A wave spring, 290 mm inside and 305 outside, presses a pump's stack of fixed blade rings together with 3 kN, and needs one last ring to spread its force and to centre the top of the stack in the casing. Taking the underside of the uppermost blade ring as zero, that blade ring is 0.6 mm thick and 295.5 mm across, with vanes that rise to 13 mm inside a 286 mm throat; it lies on a spigot 296 mm across and 2 mm high, with a shoulder at its foot. The casing's bore is 306 mm up to a shoulder at 15 mm, and the spring takes the last 4 mm below this. The ring works in high vacuum with chlorine, fluorine and hydrogen bromide, at up to 120 °C, in 500 pumps a year.

The height follows from the spring: 15 mm to the casing's shoulder less 4 mm of spring puts the ring's top face at 11 mm. That face runs from 286 to 305.8 mm across, so the whole spring lies on it.

The outside is a plain cylinder of 305.8 mm, 0.1 mm clear of the casing all round, and this centres the stack's upper end. Below, a skirt with a 296.2 mm bore slips over the spigot and holds the blade ring in place. The skirt stops 0.3 mm above the shoulder, so the spring's force clamps the blade ring's rim and is not lost on the skirt.

On that rim 3 kN gives 3,000 / π(147.75² − 143²) = 0.7 MPa, so aluminium 6061 is ample. The ring is turned from tube and nickel plated against the gases. Its 286 mm bore continues the throat, clear of the vanes.

The part in build123d (millimetres):

```python
"""Top spacer."""

from collections import namedtuple
from build123d import *

WIDE_SLIP = 0.1
THROAT_R = 143
BORE_R = 153
Stage = namedtuple("Stage", "stator row gap hub_r blades leans thicknesses vanes lean")
MIDDLE = Stage(7, 9, 2.5, 75, 40, (36, 22), (1.4, 0.7), 40, 22)
TOP = Stage(13, 24, 2.5, 45, 16, (48, 35), (1.8, 0.8), 24, 35)
TIP_R = 141.5
STATOR_R = 148
STATOR_T = 0.6
NEST, SPACER_R, TOP_SPACER_H, VENT_D = 2, 152.5, 11, 3


def stage_height(stage):
    return stage.stator + stage.row + 2 * stage.gap


def radial(a, r, z):
    """A place whose z points away from the axis and whose y points up."""
    return Rot(0, 0, a) * Pos(0, -r, z) * Rot(90, 0, 0)


def section(outside, inside=None):
    """The half section of a turned piece, solid if it has no inside profile."""
    points = outside + (inside or [(0, outside[0][1]), (0, outside[-1][1])])[::-1]
    with BuildSketch() as sketch:
        with BuildLine():
            Polyline([p[:2] for p in points], close=True)
        make_face()
        for r, z, radius in [p for p in points if len(p) == 3]:
            fillet(sketch.vertices().sort_by_distance((r, z, 0))[0], radius)
    return Plane.XZ * sketch.sketch.face()


def straight(r, z0, z1):
    return [(r, z0), (r, z1)]


def spacer_profiles(stage):
    """The skirt holds a stator and nests on the spigot below; it stops short, so that the rims are clamped."""
    foot, high = 0.3 - NEST, stage_height(stage)
    if stage is TOP:
        outside = straight(BORE_R - WIDE_SLIP, foot, TOP_SPACER_H)
    else:
        outside = straight(SPACER_R, foot, high - NEST) + straight(STATOR_R, high - NEST, high)
    return outside, straight(STATOR_R + WIDE_SLIP, foot, STATOR_T) + straight(THROAT_R, STATOR_T, outside[-1][1])


VENT = radial(0, SPACER_R, MIDDLE.stator + MIDDLE.row / 2)
stage = TOP

with BuildPart() as spacer:
    revolve(section(*spacer_profiles(stage)), Axis.Z)
    if stage is MIDDLE:
        with Locations(VENT):  # frees the gas behind the stack
            Hole(VENT_D / 2, SPACER_R - TIP_R)

result = spacer.part
```
